Body of a robot's floating deburring tool. Stations run back from its front face; angles run anticlockwise from the air port, seen from the rear.

- Front ring: 66.1 mm diameter, 1.2 mm thick, flush in the front.
- Pivot carrier: 64.95 mm diameter, stations 1.2 to 27. Three M3 countersunk side screws at 10.5 (0°, 120°, 240°). Its 3 mm dowel stands 3 mm rearward at radius 29.75, 60°.
- Lock pin: 7 mm, worked from outside; station 21.2, parallel to the 150° direction, 21.5 mm off axis toward 240°.
- Gimbal, tilting in the carrier: sweeps out to radius 24.7 and back to station 32.2. Its tube runs on into the air cartridge.
- Air cartridge, stations 33.3 to 136, entering from the rear: O-rings for a 56 mm bore at 35.5 and a 57 mm bore at 134. Pistons around station 47 reach radius 31.8.
- M5 air fitting with 7.8 mm washer: station 130; 4.1 bar.
- Rear cap at 137.5: spigot 57.75 × 1.5 mm; six M3 screws, radius 31.25, from 30°; 3 mm dowel pressed in here, radius 31.75, 180°.
- Outside: 80 mm diameter at most.
- 400 a year.

Every main surface is round, so the body is turned from thick 6061-T6 tube, 70 mm outside, and anodised. Cross holes are milled and jig drilled.

A web at stations 27 to 33 gives the carrier a shoulder and takes its dowel. Behind it, the air chamber is bored to 65 mm for the pistons. That leaves a 2.5 mm wall, which 4.1 bar loads with only 0.41 × 32.5 / 2.5 = 5 MPa.

At the rear the wall thickens to about 6 mm, enough for the cap's M3 threads, 8 mm deep. The front seal bore is 1 mm smaller than the rear one. The front O-ring, about 56.6 mm over its cord, therefore passes the port's edge untouched and is squeezed only at its seat.

A 13.5 mm recess gives the fitting's washer a flat floor at radius 32 and leaves 3.5 mm of M5 thread. The lock pin's hole is 7.5 mm, so the pin runs in the carrier alone.

CAD program (CadQuery, mm):

```python
"""Housing."""

import cadquery as cq
from math import radians, tan

PORT_ANGLE = -90  # air port and first side screw: the brief's 0 degrees
GIMBAL_ANGLE = 60  # direction of the lock pin; the carrier's dowel lies square to it
EDGE = 0.3
PITCH = {3: 0.5, 4: 0.7, 5: 0.8, 6: 1}
M3_CLEAR, M3_SINK = 3.4, 6.72
TAP_ROOM, PRESS = 1.6, 0.02  # pitches drilled past a thread; a dowel's interference
DOWEL_D = 3
DOWEL_SET = 5
DOWEL_CLEAR = 3.1
DOWEL_ROOM = 3.5
BODY_D, BODY_L = 70, 137.5
LIP_D, LIP_DEPTH = 66.4, 1.6
CARRIER_SEAT_D, CARRIER_END_Z, WEB_D, WEB_END_Z = 65, 27, 53, 33
FRONT_SEAL_D, REAR_SEAL_D = 56, 57  # stepped, so the front O-ring passes the port untouched
PLENUM_D, PLENUM_Z, PLENUM_END_Z = 65, 39, 121  # annular air groove
REGISTER_D, SPIGOT_L = 57.8, 1.5  # pilots the cap
CAP_DOWEL_R, CARRIER_DOWEL_R = 31.75, 29.75
PORT_Z = 130
PORT_RECESS_D = 13.5
PORT_FLOOR_R = 32
PORT_THREAD = 5
SIDE_SCREWS, SIDE_SCREW_Z, SIDE_SCREW_R = 3, 10.5, 34.8
LOCK_Z, LOCK_OFFSET, LOCK_HOLE_D = 21.2, 21.5, 7.5
CAP_SCREWS, CAP_SCREW_R, CAP_THREAD_L = 6, 31.25, 8
SIDE_SINK_D = M3_SINK + BODY_D - 2 * SIDE_SCREW_R
DOWEL_DEPTH = DOWEL_SET + 0.2
POINT = tan(radians(31))  # height of a 118 degree drill point for each mm of radius
HOUSING_OUTSIDE = [(BODY_D - 2 * EDGE, 0), (BODY_D, EDGE), (BODY_D, BODY_L - 0.2), (BODY_D - 0.4, BODY_L)]
HOUSING_FRONT_BORE = [
    (LIP_D, 0), (LIP_D, LIP_DEPTH), (CARRIER_SEAT_D + 2 * EDGE, LIP_DEPTH), (CARRIER_SEAT_D, LIP_DEPTH + EDGE),
    (CARRIER_SEAT_D, CARRIER_END_Z), (WEB_D, CARRIER_END_Z)]
HOUSING_REAR_BORE = [
    (WEB_D, WEB_END_Z), (FRONT_SEAL_D, WEB_END_Z), (FRONT_SEAL_D, PLENUM_Z - 1.5), (FRONT_SEAL_D + 1.2, PLENUM_Z),
    (PLENUM_D, PLENUM_Z), (PLENUM_D, PLENUM_END_Z), (REAR_SEAL_D, PLENUM_END_Z),
    (REAR_SEAL_D, BODY_L - SPIGOT_L - 1), (REGISTER_D, BODY_L - SPIGOT_L), (REGISTER_D, BODY_L - 0.2), (REGISTER_D + 0.4, BODY_L)]


def half_section(outside, inside):
    """Sketch to revolve about Z, between two lists of (diameter, height) that both run upward."""
    return cq.Workplane("XZ").polyline([(d / 2, z) for d, z in outside + inside[::-1]]).close()


def drilling(d, depth, sink=0, thread=0):
    """Room of a hole that enters at z = 0: a 90 degree countersink, a thread at its major diameter, the drill's point."""
    steps = ([(sink + 2, 1), (d, (d - sink) / 2)] if sink else [(d, 1)]) + [(d, -depth)]
    if thread:
        d, depth = d - thread, depth + TAP_ROOM * thread
        steps += [(d, steps[-1][1]), (d, -depth)]
    section = half_section(steps[::-1], [(0, -depth - d / 2 * POINT), (0, 1)])
    return section.revolve(360, (0, 0, 0), (0, 1, 0))


def radial(angle, r, z):
    """A place at radius r whose Z points outward, and whose X points down the tool."""
    return cq.Location((0, 0, 0), (0, 0, 1), angle) * cq.Location((r, 0, z), (0, 1, 0), 90)


def around(count, first=0):
    return [first + k * 360 / count for k in range(count)]


housing = half_section(HOUSING_OUTSIDE, HOUSING_FRONT_BORE + HOUSING_REAR_BORE).revolve(360, (0, 0, 0), (0, 1, 0))

cap_screw = drilling(3, CAP_THREAD_L, thread=PITCH[3]).translate((CAP_SCREW_R, 0, BODY_L))
for a in around(CAP_SCREWS):
    housing = housing.cut(cap_screw.rotate((0, 0, 0), (0, 0, 1), a))

housing = housing.cut(
    drilling(DOWEL_D - PRESS, DOWEL_DEPTH, sink=DOWEL_D + 2 * EDGE).translate((0, CAP_DOWEL_R, BODY_L))
)
housing = housing.cut(
    drilling(DOWEL_CLEAR, DOWEL_ROOM, sink=DOWEL_CLEAR + 2 * EDGE)
    .rotate((0, 0, 0), (1, 0, 0), 180)
    .translate((0, -CARRIER_DOWEL_R, CARRIER_END_Z))
    .rotate((0, 0, 0), (0, 0, 1), GIMBAL_ANGLE)
)

port = cq.Plane(radial(PORT_ANGLE, PORT_FLOOR_R, PORT_Z))
housing = housing.cut(cq.Workplane(port).circle(PORT_RECESS_D / 2).extrude(5))
housing = housing.cut(cq.Workplane(port).circle(PORT_THREAD / 2).extrude(6, both=True))

side_screw = drilling(M3_CLEAR, 4, sink=SIDE_SINK_D).val()
for a in around(SIDE_SCREWS, PORT_ANGLE):
    housing = housing.cut(cq.Workplane(obj=side_screw.moved(radial(a, BODY_D / 2, SIDE_SCREW_Z))))

housing = housing.cut(
    cq.Workplane(cq.Plane(radial(GIMBAL_ANGLE, 0, LOCK_Z)))
    .moveTo(0, LOCK_OFFSET)
    .circle(LOCK_HOLE_D / 2)
    .extrude(BODY_D / 2)
)

result = housing
```
